On the vertical axis of a milling machine, a pair of angular-contact bearings, 35 mm outside, sits in a 35 mm bore with its outer ring 2 mm below the block's face, and this cap holds the pair in. The pair may be up to 0.5 mm narrow and must still be clamped. The inner ring is 22.7 mm across and the 20 mm screw passes through; the block has four M4 threads on a 33 mm square round the axis, and a sliding plate runs past 24 mm in front of the axis. Lifting the slide pulls on the cap with up to 8 kN. We need 30 a year.

The cap must press on the outer ring only, and never bottom on the block. I give it a spigot 34.9 mm across and 2.8 mm high for a recess 2 mm deep. That leaves 0.8 mm under the flange, so even a pair 0.5 mm narrow is still clamped. The 29 mm bore stays clear of the turning inner ring.

A round flange covering the four screws would need a radius of some 27 mm and foul the sliding plate. A 44 mm square ends 22 mm from the axis and passes it. That is why the cap is milled from S235 rather than turned.

The flange is 5.2 mm thick, 8 mm with the spigot. At 8 kN each M4 screw takes 2 kN, or 2000/8.8 = 230 MPa, which a class 8.8 screw carries. A 0.5 mm chamfer leads the spigot into the bore.

CAD program (CadQuery, mm):

```python
"""Z bearing cap. z = 0 is the outer ring's face, 2 mm inside the block; z points out of the block, which is down on the machine."""

import cadquery as cq

CLEAR = {3: 3.4, 4: 4.5, 5: 5.5, 6: 6.6, 8: 9, 10: 11}
LEAD_IN = 0.5
SMALL = dict(bearing=35, shoulder=29, cap_screw=4, cap_holes=33)  # Z, 7202 B pair
CAP_SPIGOT = 2
CAP_GAP = 0.8
CAP_T = 8
CAP_PLAY = 0.1
Z_CAP_W = 44
Z_CAP_R = 5


def cap_spigot(cap, s):
    # bears on the outer ring; the flange stays clear of the block
    spigot = (
        cq.Workplane("XY")
        .circle((s["bearing"] - CAP_PLAY) / 2)
        .extrude(CAP_SPIGOT + CAP_GAP)
        .faces("<Z")
        .edges()
        .chamfer(LEAD_IN)
    )
    return (
        cap.union(spigot)
        .faces(">Z")
        .workplane(origin=(0, 0, CAP_T))
        .hole(s["shoulder"])
        .faces(">Z")
        .workplane(origin=(0, 0, CAP_T))
        .rarray(s["cap_holes"], s["cap_holes"], 2, 2)
        .hole(CLEAR[s["cap_screw"]])
    )


def make_z_bearing_cap():
    cap = (
        cq.Workplane("XY", origin=(0, 0, CAP_SPIGOT + CAP_GAP))
        .rect(Z_CAP_W, Z_CAP_W)
        .extrude(CAP_T - CAP_SPIGOT - CAP_GAP)
        .edges("|Z")
        .fillet(Z_CAP_R)
    )
    return cap_spigot(cap, SMALL)


result = make_z_bearing_cap()
```
